On one side of a three-phase transformer, nine winding ends come up to a common insulating board, 300 a year. It stands against the flange edges of an earthed steel clamp, 610 mm long and 90 mm high, and is held by M8 bolts at the clamp's mid-height, 294 mm either side of the middle. On a line 85 mm above these bolts it carries three M10 terminals, 205 mm apart, for leads 25 mm wide, and 45 mm either side of each an M6 terminal for a strip 15 mm wide. The terminals' knurled metal sleeves have shanks of 18 and 12 mm. Two cable brackets are bolted on with M8 on the same line, 280 mm from the middle, and a cable saddle with M4, 102.5 mm left of the middle and 5 mm below the clamp bolts. The strips come out 60 mm below those bolts and turn up in front. Expect 285 A, warmth and dust.

Live joints have to be bolted hard next to earthed steel. I rout the board from 10 mm G10 glass-epoxy, which insulates and stays stiff when warm. Laminate would creep under a bolted joint, so the terminal holes are 18 and 12 mm, for sleeves that are pressed in and take the bolts' force in metal.

The board is 610 × 148 mm. Its lower edge is level with the clamp's, so it rests on both flanges, and the strips pass 14 mm below it. From there it rises 58 mm above the clamp. That puts the terminals 40 mm over the steel, and the backs of their sleeves and bolts stand in free air instead of inside the clamp. Between a lead and the strips beside it there are 25 mm.

Four 9 mm holes take the M8 bolts of the clamp and the cable brackets. The saddle's screw has a thread in the laminate itself, as it holds only cables.

The part in CadQuery (millimetres):

```python
"""Terminal board. For one end of each secondary and both ends of each primary, with holes for the cable brackets and the saddle."""

import cadquery as cq

SER_PITCH, SER_WINDOW, SER_YOKE_H = 205, 310, 90
SER_CLAMP_L = 610
BOARD_H, BOARD_T, BOARD_BOLT_X, LEAD_BOLT_Z = 148, 10, 294, 285
STRIP_X = 45
SLEEVE_HOLES = {6: 12, 10: 18}
LEAD_BRACKET_X = 280
BOARD_TIE = (SER_PITCH / 2, -90)
CLEAR = {3: 3.4, 4: 4.5, 5: 5.5, 6: 6.6, 8: 9, 10: 11, 12: 13.5}


def lead_board():
    """Holds one end of each secondary. Its outer face lies on z = 0, and its terminals on the x axis."""
    bolt_y = (SER_WINDOW + SER_YOKE_H) / 2 - LEAD_BOLT_Z
    return (
        cq.Workplane("XY")
        .moveTo(0, (SER_WINDOW + BOARD_H) / 2 - LEAD_BOLT_Z)
        .rect(SER_CLAMP_L, BOARD_H)
        .extrude(-BOARD_T)
        .edges("|Z")
        .fillet(5)
        .pushPoints([(-SER_PITCH, 0), (0, 0), (SER_PITCH, 0)])
        .hole(SLEEVE_HOLES[10])
        .pushPoints([(-BOARD_BOLT_X, bolt_y), (BOARD_BOLT_X, bolt_y)])
        .hole(CLEAR[8])
    )


board = (
    lead_board()
    .pushPoints([(x + dx, 0) for x in (-SER_PITCH, 0, SER_PITCH) for dx in (-STRIP_X, STRIP_X)])
    .hole(SLEEVE_HOLES[6])
    .pushPoints([(-BOARD_TIE[0], BOARD_TIE[1])])
    .hole(4)
    .pushPoints([(-LEAD_BRACKET_X, 0), (LEAD_BRACKET_X, 0)])
    .hole(CLEAR[8])
)

result = board
```
